A screw cap closes the filler of a drone's spray tank. It is opened at every refill, often with wet gloves.

Measure heights from the neck's rim.

- The neck is 114 mm outside, with an external ridge thread: crest 117.6 mm in diameter and 1.3 mm wide, 4 mm pitch, flanks 40° apart. Its two turns lie 8 to 16 mm below the rim.
- A flange round the neck's foot, 119 mm in diameter, begins 33 mm below the rim and must stay clear.
- A flat foam gasket, 97 × 114 mm and 4 mm thick, seals on the rim with 1.1 mm of squeeze. It must stay in the cap when that is off.
- A bought breather valve snaps into a 6 mm hole in a wall about 3 mm thick.
- Sun, crop chemicals, hand torque up to 6 N m.
- 400 a year.

Crop chemicals and a snap-in valve suit polypropylene, injection moulded. Sun turns the plain grade brittle, so it must be a UV-stabilised one. The thread is the difficult feature. It overlaps the neck's by 1.5 mm a side, and its flanks stand only 20° off square to the axis, too steep to strip off a core. An unscrewing mould costs too much for 400 a year, so the cap is moulded with plain stock inside, and the thread is turned afterwards.

The first 13 mm of the bore is 118.6 mm wide and slips over the neck's ridge, which guides the cap before the thread bites. The thread follows up to 26 mm, with both ends chamfered past its floor. Behind it, the tool has room to run out.

The last 2.4 mm stays as moulded, about 113.5 mm wide, and grips the 114 mm gasket. The top is 3.2 mm thick to suit the breather.

Outside, 24 ribs, 30 mm high, stand 1.5 mm proud for wet gloves. The cap ends 32 mm below the neck's rim, 1 mm clear of the flange.

CAD program (CadQuery, mm):

```python
"""Filler cap. The thread and its run-out are turned into the moulding; the gasket sticks in the pocket behind them.
z = 0 is the cap's own rim, 32 mm below the neck's when shut; FILLER_TOP, FILLER_FROM and FILLER_CAP_Z are heights above the ground."""

import math
import cadquery as cq

FILLER_TOP = 742
FILLER_CAP_D = 124
FILLER_PITCH = 4
FILLER_FROM = 726
CAP_BORE_D = 118.6
CAP_ROOT = 118.4
CAP_CREST = 114.6
CAP_THREAD = (13, 26)
THREAD_TIP = 1.6
THREAD_ANGLE = 40
THREAD_PLAY = 0.54
CAP_CHAMFER = (CAP_BORE_D - CAP_CREST) / 2  # both ends of that thread are chamfered past its floor
CAP_RIBS, CAP_RIB = 24, (3, 3.2, 30)  # grip ribs: deep, wide, high
FILLER_CAP_Z, FILLER_CAP_WALL, CAP_GASKET_T, CAP_GASKET_SQUEEZE, VENT_HOLE = 710, 3.2, 4, 1.1, 6
CAP_POCKET = 2.4
CAP_INSIDE = FILLER_TOP + CAP_GASKET_T - CAP_GASKET_SQUEEZE - FILLER_CAP_Z


def helix(base_d, tip_d, tip, flanks, pitch, z, turns):
    """A coarse ridge, or the room of a groove, from the diameter base_d to tip_d. It starts 30 degrees past +x, at the height z, and comes in half turns."""
    sunk = base_d / 2 + math.copysign(0.2, base_d - tip_d)
    base = tip + abs(2 * sunk - tip_d) * math.tan(math.radians(flanks / 2))
    half_turn = (
        cq.Workplane("XZ")
        .polyline([(sunk, -base / 2), (tip_d / 2, -tip / 2), (tip_d / 2, tip / 2), (sunk, base / 2)])
        .close()
        .sweep(cq.Wire.makeHelix(pitch, pitch / 2, base_d / 2), isFrenet=True)
    )
    return [
        half_turn.rotate((0, 0, 0), (0, 0, 1), 30 + 180 * k).translate((0, 0, z + k * pitch / 2))
        for k in range(2 * turns)
    ]


def cap_moulding():
    """Stands on its rim, with stock inside for the thread."""
    r, bore, stock, top = FILLER_CAP_D / 2, CAP_BORE_D / 2, CAP_CREST / 2 - 0.3, CAP_INSIDE + FILLER_CAP_WALL
    body = (
        cq.Workplane("XZ")
        .polyline([
            (bore + 0.2, 0),
            (r, 0),
            (r - 0.6, top),
            (VENT_HOLE / 2 + 0.1, top),
            (VENT_HOLE / 2, CAP_INSIDE),
            (stock - 0.3, CAP_INSIDE),
            (stock, CAP_THREAD[0] + bore - stock),
            (bore, CAP_THREAD[0]),
        ])
        .close()
        .revolve()
        .faces(">Z")
        .edges(cq.selectors.RadiusNthSelector(-1))
        .fillet(3)
    )
    rib = cq.Sketch().rect(*CAP_RIB[:2]).vertices().fillet(1.2)
    ribs = (
        cq.Workplane("XY")
        .polarArray(r, 0, 360, CAP_RIBS)
        .placeSketch(rib)
        .extrude(CAP_RIB[2], taper=1)
    )
    return body.union(ribs)


CAP_GROOVE_Z = FILLER_FROM - FILLER_CAP_Z + THREAD_PLAY / 2 - 2 * FILLER_PITCH

# thread crest, its chamfer and the run-out
turned = (
    cq.Workplane("XZ")
    .polyline([
        (0, 0),
        (CAP_CREST / 2, 0),
        (CAP_CREST / 2, CAP_THREAD[1] - CAP_CHAMFER),
        (CAP_BORE_D / 2, CAP_THREAD[1]),
        (CAP_BORE_D / 2, CAP_INSIDE - CAP_POCKET),
        (0, CAP_INSIDE - CAP_POCKET),
    ])
    .close()
    .revolve()
)

cap = cap_moulding().cut(turned)
for groove in helix(CAP_CREST, CAP_ROOT, THREAD_TIP, THREAD_ANGLE, FILLER_PITCH, CAP_GROOVE_Z, 5):
    cap = cap.cut(groove)

result = cap
```
